- Closes the housing behind the open tray bay of a sorting station; 20 a year.
- Datum: bay centreline (x, right positive), cabinet's rear plane (y, forward), deck top (z).
- Side housings' walls at x ±210.
- Tray stops and a sensor end at y 152. The sensor's 10 mm plug runs back to y 128 at x 0, z 25, and is already in place.
- A tray plate, 8 mm thick, lies on the deck from y 135 forward.
- A 35 mm mast stands at x 83, y 58, before the cover goes on from above.
- A clear plate rests on top at z 147, held by M4 screws from above at x ±95, y 135.
- Two brackets offer M5 threads facing rearward at x −120 and 170, y 2, z 20.
- Load: a hand resting on the clear plate.

Everything the cover meets is already standing when it comes down, so it is a plain channel, open below and at both ends. It is 417.6 mm wide, 1.2 mm clear of each side wall.

2 mm DC01 is laser cut and folded twice, then powder coated. The front wall is 138 mm high and the rear wall 146 mm, because one ends over the tray plate and the other over the deck, each with 1 mm of air. If a hand presses on the front, the wall closes that gap and stands on the plate.

A 38 mm hole passes the mast with 1.5 mm all round. A 14 mm slot, open at the front wall's lower edge, drops over the sensor's plug without unplugging it.

The underside cannot be reached once the cover is on, so two holes take M4 clinch nuts for the clear plate. The rear wall's holes are 6.6 mm for M5, to take up bending error.

CAD program (build123d, mm):

```python
"""Rear cover. Its top face lies on z = 0, 147 above the deck; y runs rearward from the cabinet's middle, with the rear plane at y = 350."""

from build123d import *

LOOSE = {4: 6, 5: 6.6, 6: 7.5, 8: 10}  # clearance holes across bends and welds
CLINCH = {4: (5.4, 7.9), 5: (6.4, 8.7)}  # clinch nuts in sheet: hole, body
CAB_Y = 350
FRAME_Z1 = 843
DECK_T = 12
DECK_Z = FRAME_Z1 + DECK_T
PLATE_T = 8
WORK_Z = DECK_Z + PLATE_T
COVER_T = 2
COVER_Z = 1002
BAY_X = 210
BAY_REAR = 200
CLEAT_HOLE_Z = 20
CLEAT_REAR_X = (-120, 170)
GRID_REAR_SCREWS = [(-95, 215), (95, 215)]
PLUG_SLOT = 14
SENSOR_LEAD_Z = 880
MAST_AT = (83, 292)
MAST_D = 35
X, Y, Z = Vector(1, 0, 0), Vector(0, 1, 0), Vector(0, 0, 1)
STANDING = (Align.CENTER, Align.CENTER, Align.MIN)
CUT = Mode.SUBTRACT


def facing(point, way, along=None):
    """A place at the point, with its z along the way."""
    way = Vector(way)
    return Location(Plane(origin=point, x_dir=along or (Y if abs(way.X) > 0.9 else X), z_dir=way))


def block(x0, x1, y0, y1, z0, z1, mode=Mode.ADD):
    with Locations(((x0 + x1) / 2, (y0 + y1) / 2, (z0 + z1) / 2)):
        Box(abs(x1 - x0), abs(y1 - y0), abs(z1 - z0), mode=mode)


def rods(d, points, way, length, mode=Mode.ADD):
    with Locations(*[facing(p, way) for p in points]):
        Cylinder(d / 2, length, align=STANDING, mode=mode)


def holes(d, points, way, depth):
    rods(d, points, way, depth, CUT)


def slab(plane, w, h, r, thickness, at=((0, 0),), mode=Mode.ADD):
    """Rectangles with round corners, raised from a plane."""
    with BuildSketch(plane) as outline:
        with Locations(*at):
            RectangleRounded(w, h, r)
    extrude(outline.sketch, thickness, dir=plane.z_dir, mode=mode)


def flange(a, b, out, way, t, leg, lap=0.0):
    """A right-angle bend of inside radius t on the sheet's edge a to b, taken on its outer face. The leg is measured outside, and laps past both ends to close the corners."""
    a, b = Vector(a), Vector(b)
    along = (b - a).normalized()
    with BuildSketch(Plane(origin=a + way * 2 * t, x_dir=out, z_dir=out.cross(way))) as bend:
        Circle(2 * t)
        Circle(t, mode=CUT)
        Rectangle(2 * t, 2 * t, align=(Align.MIN, Align.MAX), mode=Mode.INTERSECT)
    extrude(bend.sketch, (b - a).length, dir=along)
    p, q = a - along * lap + out * t + way * 2 * t, b + along * lap + out * 2 * t + way * leg
    block(p.X, q.X, p.Y, q.Y, p.Z, q.Z)


OUTER_DROP, INNER_DROP = COVER_Z - DECK_Z - 1, COVER_Z - WORK_Z - 1
COVER_SCREW_Z = DECK_Z + CLEAT_HOLE_Z - COVER_Z


def open_slot(wall, at, width, z):
    """A slot from a wall's lower edge, which lets the cover down over a plug or rod at that height."""
    slab(wall, width, 2 * (z - WORK_Z) + width, width / 2 - 1, COVER_T, [(at, WORK_Z - COVER_Z)], CUT)


t, b, half = COVER_T, 2 * COVER_T, BAY_X - 1.2
with BuildPart() as cover:
    block(-half, half, BAY_REAR + b, CAB_Y - b, -t, 0)
    flange((-half, BAY_REAR + b), (half, BAY_REAR + b), -Y, -Z, t, INNER_DROP)
    flange((-half, CAB_Y - b), (half, CAB_Y - b), Y, -Z, t, OUTER_DROP)
    holes(MAST_D + 3, [MAST_AT], -Z, t)
    holes(CLINCH[4][0], GRID_REAR_SCREWS, -Z, t)
    holes(LOOSE[5], [(x, CAB_Y, COVER_SCREW_Z) for x in CLEAT_REAR_X], -Y, t)
    open_slot(Plane.XZ.offset(-BAY_REAR - t), 0, PLUG_SLOT, SENSOR_LEAD_Z)

result = cover.part
```
